Each small blade of a robotic mower must swing freely on a spinning disc, and the owner changes blades several times a season. The part is both pivot and fastener.

- Blade: 0.6 mm thick, 2.5 g, with a 6.2 mm hole.
- It hangs under a plastic disc from a brass M4 insert, 8 mm long and flush with the disc's lower face.
- The pivot is 83 mm from the disc's axis, and the disc turns at 2,800 rpm. The blade pulls outward with 19 N. Allow for a stone's blow of 300 N.
- The blade must not jam on sap or clippings.
- At most 5 mm may stand below the disc.
- Driven from below with a common hand tool; a threadlocker is used.
- Always wet, with grit.
- 480,000 a year.

At 480,000 a year a cold-headed screw with a rolled thread is the natural choice. Bolt steel 23MnB4 forms well and is then hardened to 32 HRC. Zinc flake protects it from wet grass.

A shoulder 6 mm across and 1.4 mm long tightens against the insert, not the blade. The 0.6 mm blade keeps 0.8 mm of axial play and 0.2 mm in its hole, so clippings can work out.

The head is 10.4 mm across and covers the hole's edge by 2.1 mm all round. It ends 4.2 mm below the disc, with a bevelled rim that slides over grass. A 3 mm hexagon socket, 2 mm deep, fits a common key.

The weakest section is the 3.1 mm neck above the shoulder, where the thread runs out. A 300 N blow lands 1.1 mm below the disc's face, and the thread holds the neck 1 mm above that face. Without any help from the shoulder's seat, the blow bends the neck with 300 × 2.1 = 630 N·mm, or 215 MPa, which the hardened steel takes easily. The thread reaches 6.5 mm into the insert.

The model, in CadQuery:

```python
"""Blade screw, drawn head up: z = 0 is the disc's lower face, and +z points down from it."""

import math

import cadquery as cq

SHOULDER = 1.4


def span(x0, x1, y0, y1):
    return [(x0, y0), (x1, y0), (x1, y1), (x0, y1)]


def turned(profile):
    """A solid of revolution about z from its (radius, z) outline."""
    return cq.Workplane("XZ").polyline(profile).close().revolve(360, (0, 0, 0), (0, 1, 0))


RELIEF = (3.1, 1)  # the groove in which the thread runs out


def blade_screw_profile(shank):
    return [(0, -6.5), (shank / 2 - 0.4, -6.5), (shank / 2, -6), (shank / 2, 0), (3, 0), (3, SHOULDER), (5.2, SHOULDER), (5.2, SHOULDER + 1.6),
            (4.2, SHOULDER + 2.8), (0, SHOULDER + 2.8)]


socket = (
    cq.Workplane("XY", origin=(0, 0, SHOULDER + 2.8))
    .polygon(6, 2 * 1.5 / math.cos(math.pi / 6))
    .extrude(-2)
)

screw = (
    turned(blade_screw_profile(4))
    .cut(turned(span(RELIEF[0] / 2, 2.5, -RELIEF[1], 0)))
    .cut(socket)
)

result = screw
```
